Bracket under a tipping trough. It carries the servo that clamps a bunch of vegetables, and it is the trough's rest when down. Datum: the bunch's axis at the servo's mounting face; y to the right, z up, x rearward.

- Trough: outside radius 45.5 about a line 13 above the axis, with flanks at 68 degrees to level. Two M3 clearance holes in the left flank, 10 mm above its start, at x = -3 and 21.
- Servo: shaft at y = -46, z = -46, pointing forward. Case 40.4 x 20, from 10.1 left of the shaft toward the middle; four ear holes on 49.5 x 10, centred on the case. It goes in from the front. Its 2.5 mm lead leaves the case's left end, level with the shaft and 22 mm behind the mounting face.
- Rest: a 15 mm wide frame bar, its top at z = -53, from x = 28 to 43, its edges rounded by 1 mm. A 3.4 mm slot runs along its middle.
- Servo stall 3.2 N m. Landing force up to 46 N.
- Wet, outdoors. 20 a year.

This piece must fit a round trough, a tilted flank, a flat servo and a bar. In folded sheet that would be several brackets, so I print it in one from PA12.

A 7 mm plate stands across the trough with a window of 41 × 20.6 mm for the servo. The servo's 2.5 mm lead sticks out of the case's left end, and the window alone leaves only 0.6 mm there, too little for the servo to go in. So the lead goes through first, and folds back into a notch in the window's left edge, 4 mm deep and 4 mm high at z = -46, right through the plate. That leaves 1.9 mm to the ears' pilots. Tapping screws hold the ears in 2.3 mm pilots. At stall they share about 65 N across their 49.5 mm spacing. The top is hollowed to the trough's outside, so the trough sits in a saddle. A pad against the left flank, 7 mm thick, takes two more tapping screws from inside.

A keel 10 mm wide runs back 33.8 mm under the trough and lands on the bar. It covers 5.8 mm of the bar and ends at the edge of the slot, so it rests on solid metal. Less the bar's rounded edge, 4.8 × 10 mm of it bears, and the landing force presses there with only 0.96 MPa.

The model, in CadQuery:

```python
"""Clamp mount. A saddle under the scoop's mouth that holds the clamp's servo; its keel rests on the rear cross member.

The scoop is the trough and the cross member the frame bar; near is left, far is right.
Drawn from the brief's datum, but with x to the right, y up and z rearward. CLAMP_SERVO_X and BUNCH_Z are the datum's place in the robot.
"""

import math
import cadquery as cq

NEAR, FAR = -1, 1
PILOT = 2.3  # for tapping screws 2.9
SERVO_L = 40.4
SERVO_W = 20
SERVO_AXIS = 10.1
SERVO_HOLES = [(x, y) for x in (-34.85, 14.65) for y in (-5, 5)]
BAR = 15
SLOT = 3.4
HALF = BAR / 2
FRAME_FRONT = 47
FRAME_REAR = 442
MID_Z = 209.5
SHAFT_X = 127
MID_CROSS_X = (FRAME_FRONT + HALF, SHAFT_X, FRAME_REAR - HALF)
BUNCH_Z, TROUGH, SCOOP_R, SCOOP_UP = 270, 68, 44, 13  # the scoop is rolled about a line above the bunch's axis
# half the width, and the height, at the foot of its flanks
SCOOP = (SCOOP_R * math.sin(math.radians(TROUGH)), SCOOP_UP - SCOOP_R * math.cos(math.radians(TROUGH)))  # where its flat flanks begin
SCOOP_T = 1.5
SCOOP_FLANK = 27
BOSS_T = 7
CLAMP_SCREWS = [(396, 10), (420, 10)]
CLAMP_AT = (-46, -46)
CLAMP_SERVO_X = 399
CLAMP_KEEL = 10
CLAMP_NOTCH = 4  # depth and height of the way for the servo's lead


def cos(a):
    return math.cos(math.radians(a))


def sin(a):
    return math.sin(math.radians(a))


def up_wall(trough, s, run, out=0):
    """(y, z) up a trough's wall from its floor, and out of it."""
    half, floor = trough
    return s * (half + run * cos(TROUGH) + out * sin(TROUGH)), floor + run * sin(TROUGH) - out * cos(TROUGH)


def scoop_hollow(out):
    return (
        cq.Workplane("XY")
        .moveTo(*up_wall(SCOOP, NEAR, 0, out))
        .threePointArc((0, SCOOP_UP - SCOOP_R - out), up_wall(SCOOP, FAR, 0, out))
        .lineTo(*up_wall(SCOOP, FAR, SCOOP_FLANK, out))
        .lineTo(*up_wall(SCOOP, NEAR, SCOOP_FLANK, out))
        .close()
        .extrude(SCOOP_R)
    )


def rounded_window(x, y, length, width):
    return cq.Workplane("XY").center(x, y).rect(length, width).extrude(BOSS_T).edges("|Z").fillet(0.5)


CLAMP_SERVO_HOLES = [(CLAMP_AT[0] - y, CLAMP_AT[1] + z) for y, z in SERVO_HOLES]

outer, low, rest = CLAMP_AT[0] - 20, CLAMP_AT[1] - SERVO_W / 2 - 4, MID_Z + HALF - BUNCH_Z
top, half = up_wall(SCOOP, NEAR, CLAMP_SCREWS[0][1], SCOOP_T + BOSS_T - 1), CLAMP_KEEL / 2

plate = (
    cq.Workplane("XY")
    .polyline([(outer, low), (half, low), (half, top[1]), top, (outer, CLAMP_AT[1] + SERVO_W / 2)])
    .close()
    .extrude(BOSS_T)
    .cut(rounded_window(CLAMP_AT[0] - SERVO_AXIS + SERVO_L / 2, CLAMP_AT[1], SERVO_L + 0.6, SERVO_W + 0.6))
    # from the window's left edge: the lead goes in here
    .cut(rounded_window(CLAMP_AT[0] - SERVO_AXIS - 0.3, CLAMP_AT[1], 2 * CLAMP_NOTCH, CLAMP_NOTCH))
    .cut(cq.Workplane("XY").pushPoints(CLAMP_SERVO_HOLES).circle(PILOT / 2).extrude(BOSS_T))
)

keel = (
    cq.Workplane("XY")
    .box(CLAMP_KEEL, -rest, MID_CROSS_X[2] - SLOT / 2 - CLAMP_SERVO_X, centered=(True, False, False))
    .translate((0, rest, 0))
)

# The outside of the scoop's near wall: x runs rearward, y up the wall
wall = cq.Plane(
    origin=(*up_wall(SCOOP, NEAR, 0, SCOOP_T), 0),
    xDir=(0, 0, 1),
    normal=(NEAR * sin(TROUGH), -cos(TROUGH), 0),
)
screws = [(x - CLAMP_SERVO_X, run) for x, run in CLAMP_SCREWS]

# A pad outside the scoop's wall that takes tapping screws from inside
margin = 8
(front, rear), (foot, head) = ((min(v) - margin, max(v) + margin) for v in zip(*screws))
boss = (
    cq.Workplane(wall)
    .moveTo((front + rear) / 2, (foot + head) / 2)
    .rect(rear - front, head - foot)
    .extrude(BOSS_T)
)
pilots = cq.Workplane(wall).pushPoints(screws).circle(PILOT / 2).extrude(BOSS_T)

result = plate.union(keel).cut(scoop_hollow(SCOOP_T)).union(boss).cut(pilots)
```
